- **Job:** guide loose fibre cords from a 240 mm overhead raceway into a 120 mm one. Cords are laid in from above.
- **Datum:** the support bar's top face and the run's vertical centre plane.
- **Raceway section:** floor at 16.5 mm, rims at 117 mm; inside half-widths at the floor 120 and 60 mm; walls lean outward 1°.
- **Couplers:** each takes 42 mm of straight end, at most 138.5 and 78.5 mm from the centre plane.
- **Bolts:** M8, heads 17 mm square by 5.5 mm. Lines below at ±87 mm (wide end) and ±27 mm (narrow end); at the sides, 90 mm up. Positions along the run vary by ±10 mm.
- **Loads:** 50 N of cords permanently, 2 mm sag at most; 250 N pull or side knock at one tightened bolt.
- **Cords:** 50.8 mm radius or more when pulled tight.
- **Limits:** 230 mm long, 500 g.
- **Surroundings:** dry, indoors, to 60 °C; UL 94 V-0.
- **Quantity:** 10,000 a year.

Undercut fixings and a double-curved wall, 10,000 times a year, point to one injection moulding. Flame-retardant rigid PVC comes in V-0 grades.

Each wall steps in through two 58 mm arcs turned 60°. A tight cord bears on a radius of at least 59 mm, and the piece is only 206 mm long. The 3 mm wall keeps estimated sag near 1 mm and mass near 400 g.

Because the bolts' positions vary, eight T-slots hold them, and a floor bolt can slide 26 mm. The lips are 2.6 mm thick and parallel to the run, so a bolt that slips stays tight; the ribs opposite carry the 0.5° draft. 

Slides draw the slots from the end faces, so the straight ends widen slightly inwards. Chamfered mouths, rounded rims and an 11 mm floor radius protect the cords. A 250 N outward pull on a side bolt would overstress the trough unless the coupler shares it.

The model, in build123d:

```python
"""Reducer."""

from math import cos, radians, sin, tan
from build123d import *

WIDE, NARROW = 240, 120  # inside, at the floor
LENGTH, HEIGHT = 206, 117
WALL = 3
BEND_R, BEND_ANGLE = 58, 60  # the S-curve, outside; the raceway keeps cords to a radius of 50.8 or more
CORNER_R = 14  # floor to wall, outside
RIM_R = 0.8
LEAD_IN = 0.8  # chamfer where cords cross the mouths, and where the lugs enter a coupler
LEAN = 1  # the walls lean outward like the raceway's, which is also their draft
TAPER = 0.5  # straight ends, slots and the side lugs' backs have draft for the slides
LUG_H, LUG_L = 13.5, 45  # the floor lugs are about as long as the side lugs
LUG_ROOT_W = 24.4
LUG_DRAFT = 1.5  # on the rails' backs and inner ends
HEAD_W, HEAD_T, HEAD_PLAY = 17, 5.5, 0.5  # the square head of the raceway's M8 T-bolt, and its square nut
THROAT_W, RELIEF_W = 12, 18.8  # at the mouth; the relief is narrower than the pocket, for stronger roots
RIB_T, LIP_T = 1.8, 2.6
SLOT_PAD = 0.2  # the slot's floor stands proud of the shell to carry its draft
RAIL_R = 0.8
SIDE_LUG_DROP = 27  # from the rim to the slot's middle
FLOOR_LUG_IN = 33  # from the wall to the slot's middle
HOLE_D, HOLE_IN = 7, 32  # one over each floor lug, so far from the end face
HOLE_CHAMFER = 0.4  # on the cable side
SLOT_DRAFT = LUG_L * tan(radians(TAPER))  # what a drafted face closes in, from the mouth to the inner end
POCKET_W = HEAD_W + 2 * (RAIL_R + SLOT_DRAFT)  # the head lies flat on the lips and runs right through
POCKET_H = HEAD_T + HEAD_PLAY + SLOT_DRAFT
FLOOR_Z = LUG_H + WALL
SIDE_LUG_Z = HEIGHT - SIDE_LUG_DROP
SIDE_LUG_OUT = WALL + (SIDE_LUG_Z - FLOOR_Z) * tan(radians(LEAN))  # its root, beyond the inside width
ENDS = {-1: WIDE, 1: NARROW}  # the way that each end faces along Y, and its width
HOLES = [(side * (width / 2 - FLOOR_LUG_IN), end * (LENGTH / 2 - HOLE_IN), FLOOR_Z)
         for end, width in ENDS.items() for side in (-1, 1)]


def along_run(edges):
    """Those edges that don't lie in an end face."""
    return edges.filter_by(lambda e: abs(e.center().Y) < LENGTH / 2 - 1)


def trough():
    """The outside of the trough, as a solid."""
    wide_x, narrow_x, end_y = WIDE / 2 + WALL, NARROW / 2 + WALL, LENGTH / 2
    knee_y = (wide_x - narrow_x) / 2 / tan(radians(BEND_ANGLE))
    swell = (end_y - knee_y) * tan(radians(TAPER))
    with BuildPart() as solid:
        with BuildSketch(Plane.XY.offset(LUG_H)) as plan:
            with BuildLine():
                Polyline((0, -end_y), (wide_x, -end_y), (wide_x + swell, -knee_y),
                         (narrow_x + swell, knee_y), (narrow_x, end_y), (0, end_y))
                mirror(about=Plane.YZ)
            make_face()
            fillet(plan.vertices().filter_by(lambda v: abs(v.Y) < end_y - 1), BEND_R)
        extrude(amount=HEIGHT - LUG_H, dir=(0, 0, 1))
        draft(solid.faces().filter_by(lambda f: abs(f.normal_at().X) > 0.1), Plane.XY.offset(FLOOR_Z), -LEAN)
        fillet(along_run(solid.edges().group_by(Axis.Z)[0]), CORNER_R)
    return solid.part


def floor_seats(end):
    """Where the floor lugs meet an end face: x points away from the shell, z into the run."""
    return [Plane((side * (ENDS[end] / 2 - FLOOR_LUG_IN), end * LENGTH / 2, LUG_H), (0, 0, -1), (0, -end, 0))
            for side in (-1, 1)]


def side_seats(end):
    """The same for the side lugs, which stand square to the leaning walls."""
    lean = radians(LEAN)
    x = ENDS[end] / 2 + SIDE_LUG_OUT
    return [Plane((side * x, end * LENGTH / 2, SIDE_LUG_Z), (side * cos(lean), 0, -sin(lean)), (0, -end, 0))
            for side in (-1, 1)]


def lug_stop(end):
    """The plane in which the lugs of one end stop; its z points to the end face."""
    lean = radians(LUG_DRAFT)
    return Plane((0, end * (LENGTH / 2 - LUG_L), SIDE_LUG_Z), (1, 0, 0), (0, end * cos(lean), sin(lean)))


def lug_block(taper):
    """A lug before its slot is cut, with its root sunk into the shell. Its clamping face is parallel to the run."""
    with BuildPart() as block:
        with BuildSketch():
            with Locations((LUG_H, 0)):
                Trapezoid(LUG_ROOT_W, LUG_H + WALL / 2, 90 - LUG_DRAFT, rotation=-90, align=(Align.CENTER, Align.MAX))
        extrude(amount=LUG_L + 1)
        if taper:
            draft(block.faces().filter_by(lambda f: abs(f.normal_at().Y) > 0.9), Plane.XY, -taper)
        chamfer(block.edges().group_by(Axis.Z)[0].sort_by(Axis.X)[-1], LEAD_IN)
        fillet(block.faces().sort_by(Axis.X)[-1].edges().sort_by(SortBy.LENGTH)[-2:], RAIL_R)
    return block.part


def lug_blocks(end):
    """The four lugs of one end; the side lugs, which a slide forms, have draft along their backs."""
    floor_lug, side_lug = lug_block(0), lug_block(TAPER)
    with BuildPart() as blocks:
        with Locations(*floor_seats(end)):
            add(floor_lug)
        with Locations(*side_seats(end)):
            add(side_lug)
        split(bisect_by=lug_stop(end))
    return blocks.part


def t_slot():
    """The room between two rails. The lips are of one thickness, so a bolt that slips stays tight;
    the ribs opposite them carry the pocket's draft."""
    lip = LUG_H - LIP_T
    rib = lip - POCKET_H
    with BuildPart() as slot:
        with BuildSketch():
            for start, stop, width in ((SLOT_PAD, LUG_H + WALL, THROAT_W),  # for the bolt's shank
                                       (rib, lip, POCKET_W),  # for its head
                                       (SLOT_PAD, rib - RIB_T, RELIEF_W)):  # behind the ribs
                with Locations(((start + stop) / 2, 0)):
                    Rectangle(stop - start, width)
        extrude(amount=LUG_L + 1)
        sides = slot.faces().filter_by(Plane.XY, reverse=True)
        draft(sides - sides.filter_by_position(Axis.X, lip - 0.1, lip + 0.1), Plane.XY, TAPER)
        fillet(slot.edges().filter_by(Plane.XY, reverse=True), RAIL_R)
    return slot.part


with BuildPart() as reducer:
    add(trough())
    top = reducer.faces().sort_by(Axis.Z)[-1]
    offset(amount=-WALL, openings=[top, *reducer.faces().filter_by(Plane.XZ)])
    floor_edges = reducer.edges().filter_by_position(Axis.Z, FLOOR_Z - 0.1, FLOOR_Z + 0.1)
    chamfer(floor_edges - along_run(floor_edges), LEAD_IN)  # runs on up both walls
    fillet(along_run(reducer.edges().group_by(Axis.Z)[-1]), RIM_R)
    for end in ENDS:
        add(lug_blocks(end))
        roots = reducer.edges(Select.NEW).filter_by(lambda e: e.length > LUG_ROOT_W + WALL)
        fillet(along_run(roots), RAIL_R)
        with Locations(*floor_seats(end), *side_seats(end)):
            add(t_slot(), mode=Mode.SUBTRACT)
    with Locations(*HOLES):
        CounterSinkHole(HOLE_D / 2, HOLE_D / 2 + HOLE_CHAMFER, FLOOR_Z, 90)

result = reducer.part
```
